Design the shaft of a 400 W servo motor. Stations count from the mounting face, minus to the rear.

- Outside: 14 h6, ending at +30, with a keyway for a 5 × 5 × 22.5 key.
- Front bearing: bore 15, −5 to −16, pushed rearward by 135 N. Inner ring's rim 21.4.
- Rotor core: bore 17, −24.5 to −72.5, with a 3.04 spacer ring, bore 17.1, before it and a like ring behind it.
- Rear bearing: bore 12, −86.1 to −94.1, rim 17.1. It fixes the shaft endwise and mustn't come off when a coupling is pulled.
- Encoder hub: bore 8.02, 16.5 long, front face at −97.3. Its station sets a 0.3 mm optical gap.

It carries 245 N sideways at +15, 98 N endwise and 3.8 N m, at up to 5000 rpm.

Bending peaks at the front bearing: 245 N × 25.5 mm = 6.2 N m, 19 MPa on 15 mm. Plain C45 is ample, so stiffness and fits set the sizes. It is turned, the keyway milled, and the seats ground between centres.

The largest diameter is a 19.5 collar between −16 and −21.46. The front bearing stops on one side of it, the spacer ring and core on the other. Diameters fall from there toward both ends, so every part slides on from its own end.

The core seat is 17.02. Even 0.01 of interference gives about 32 MPa over 48 mm, good for some 70 N m. A 14.5 neck stops the rear bearing, and a groove for a 12 × 1 circlip holds it from behind with 0.05 of play. The hub's shoulder is held to 0.03 for the optical gap.

Grooves 0.8 wide and 0.2 deep relieve four shoulders, so that the wheel can reach the corner. The keyway is 3 deep and open at the shaft's end.

CAD program (CadQuery, mm):

```python
"""Shaft."""

from math import radians, tan
import cadquery as cq

REAR_SEAM = -95.5
SHAFT_END = 30
LEAD_IN = 0.4
FRONT_BEARING, REAR_BEARING = (15, 35, 11, 21.4), (12, 28, 8, 17.1)
SPRING_FLOOR = -3
SPRING_ROOM = 2
JOURNAL_PRESS = 0.005
REAR_BEARING_Z = 1.4
STACK_L = 48
STACK_FRONT = -24.5
STACK_REAR = STACK_FRONT - STACK_L
ROTOR_BORE = 17
ROTOR_PRESS = 0.02
BALANCE_T = 3.04
SHAFT_D, SHAFT_STEP, COLLAR_D, NECK_D, TAIL_D = 14, 1.5, 19.5, 14.5, 8
KEY_W = 5
KEY_PRESS = 0.03
KEYWAY_L = 25
KEYWAY_DEPTH = 3
KEYWAY_W = KEY_W - KEY_PRESS
RELIEF_W, RELIEF_DEPTH = 0.8, 0.2
CLIP_GROOVE_D, CLIP_GROOVE_W, CLIP_T, CLIP_PLAY = 11.5, 1.1, 1, 0.05
CENTRE_HOLE = 3
FRONT_SHOULDER = SPRING_FLOOR - SPRING_ROOM - FRONT_BEARING[2]
COLLAR_END = STACK_FRONT + BALANCE_T
CORE_SEAT_END = STACK_REAR - BALANCE_T - 1
CLIP_STATION = REAR_SEAM + REAR_BEARING_Z
CLIP_FLANK = CLIP_STATION - CLIP_T - CLIP_PLAY
REAR_SHOULDER = CLIP_STATION + REAR_BEARING[2]
HUB_START = 1.8
HUB_L = 16.5
HUB_SHOULDER = REAR_SEAM - HUB_START
TAIL_END = REAR_SEAM - HUB_START - HUB_L


def turned(points):
    """The round shape with this (radius, z) section."""
    return cq.Workplane("XZ").polyline(points).close().revolve(360, (0, 0, 0), (0, 1, 0))


def ring(inner_r, outer_r, z0, z1):
    return turned([(inner_r, z0), (outer_r, z0), (outer_r, z1), (inner_r, z1)])


def relief(d, shoulder, way):
    """The groove at a ground shoulder: diameter of the seat, and its two stations."""
    return d, shoulder, shoulder + way * RELIEF_W


CORE_SEAT_D = ROTOR_BORE + ROTOR_PRESS
FRONT_JOURNAL_D, REAR_JOURNAL_D = FRONT_BEARING[0] + JOURNAL_PRESS, REAR_BEARING[0] + JOURNAL_PRESS  # the middle of k5
SHAFT_FRONT_STEPS = [(SHAFT_D, SHAFT_END, SHAFT_STEP), (FRONT_JOURNAL_D, SHAFT_STEP, FRONT_SHOULDER), (COLLAR_D, FRONT_SHOULDER, COLLAR_END)]
SHAFT_REAR_STEPS = [(TAIL_D, TAIL_END, HUB_SHOULDER), (REAR_JOURNAL_D, HUB_SHOULDER, REAR_SHOULDER), (NECK_D, REAR_SHOULDER, CORE_SEAT_END), (CORE_SEAT_D, CORE_SEAT_END, COLLAR_END)]
SHAFT_RELIEFS = [relief(FRONT_BEARING[0], FRONT_SHOULDER, 1), relief(CORE_SEAT_D, COLLAR_END, -1), relief(REAR_BEARING[0], REAR_SHOULDER, -1), relief(TAIL_D, HUB_SHOULDER, -1)]
KEYWAY_MIDDLE = SHAFT_END - KEYWAY_L + KEY_W / 2


def stepped(steps):
    """(radius, z) along steps of (diameter, from, to), each begun with a chamfer."""
    points = []
    for d, start, end in steps:
        points += [(d / 2 - LEAD_IN, start), (d / 2, start + (LEAD_IN if end > start else -LEAD_IN)), (d / 2, end)]
    return points


centre = CENTRE_HOLE / 2 / tan(radians(30))
part = turned([(0, SHAFT_END - centre), (CENTRE_HOLE / 2, SHAFT_END), *stepped(SHAFT_FRONT_STEPS), *stepped(SHAFT_REAR_STEPS)[::-1],
               (CENTRE_HOLE / 2, TAIL_END), (0, TAIL_END + centre)])
for d, z0, z1 in SHAFT_RELIEFS:
    part = part.cut(ring(d / 2 - RELIEF_DEPTH, d / 2 + 1, z0, z1))
part = part.cut(ring(CLIP_GROOVE_D / 2, COLLAR_D, CLIP_FLANK, CLIP_FLANK + CLIP_GROOVE_W))

keyway = (
    cq.Workplane("XZ", origin=(0, KEYWAY_DEPTH - SHAFT_D / 2, SHAFT_END))
    .slot2D(2 * (SHAFT_END - KEYWAY_MIDDLE) + KEYWAY_W, KEYWAY_W, 90)
    .extrude(KEY_W)
)

result = part.cut(keyway)
```
